Under a motor's connector box goes a flat seal that also has to keep three 2.2 mm power leads off the metal edges they pass. Measured from the box's receptacle axis, x along the motor and y across it, the box's foot covers x from -22 to 5 mm and y from -29 to 29, with M3 screws at x = -18.5 and 1.5, y = ±25. The leads drop through a window in the housing below, 17 mm along x by 18 along y, centred at (-8, 3). An earth screw with an 8 mm lug stands at (-8, -13), and its crimp points towards the window. The joint closes to 0.4 mm against splashes. We need 2,500 a year.

The seal lies across the window anyway, so I let it be the grommet too. Instead of one large opening it has three holes of 2.4 mm, each close on its lead, at (-2, 9.5), (-7.5, 7.5) and (-10.5, 0). They lie inside the window's outline, so the sheet holds every lead clear of the metal.

The earth lug must clamp metal to metal, so it gets its own opening of 11 by 12 mm, which also clears the crimp. The outline follows the box's foot, and the screw holes are 3.4 mm.

Nitrile rubber, 0.5 mm thick, is squeezed by a fifth when the joint closes to 0.4 mm. Beside the screw holes only 1.8 mm of web is left, narrow for a steel-rule die, so the sheet is laser cut.

The part in build123d (millimetres):

```python
"""Box gasket. It spans the window, and is the grommet that keeps the three phase leads off its edges."""

from build123d import *

GASKET_T = 0.5  # sheet, drawn unsqueezed; the joint closes it to 0.4
CLEAR = {3: 3.4, 4: 4.5, 5: 5.5, 8: 9}
BOX_W = 58
BOX_FROM = -22
BOX_TO = 5
BOX_SCREWS = [(x, y) for x in (-18.5, 1.5) for y in (-25, 25)]
EARTH_ROOM = (-7.5, -11.5, 11, 12)  # the gasket's opening round the lug: middle, length, width
LEAD_D, LEAD_HOLES = 2.2, [(-2, 9.5), (-7.5, 7.5), (-10.5, 0)]  # where the phase leads pass the gasket


def box_base(width):
    with BuildSketch() as base:
        with Locations(((BOX_FROM + BOX_TO) / 2, 0)):
            RectangleRounded(BOX_TO - BOX_FROM, width, 1.5)
    return base.sketch


with BuildPart() as gasket:
    with BuildSketch():
        add(box_base(BOX_W))
        with Locations(EARTH_ROOM[:2]):
            RectangleRounded(*EARTH_ROOM[2:], 1.5, mode=Mode.SUBTRACT)
        with Locations(*LEAD_HOLES):
            Circle(LEAD_D / 2 + 0.1, mode=Mode.SUBTRACT)
        with Locations(*BOX_SCREWS):
            Circle(CLEAR[3] / 2, mode=Mode.SUBTRACT)
    extrude(amount=GASKET_T)

result = gasket.part
```
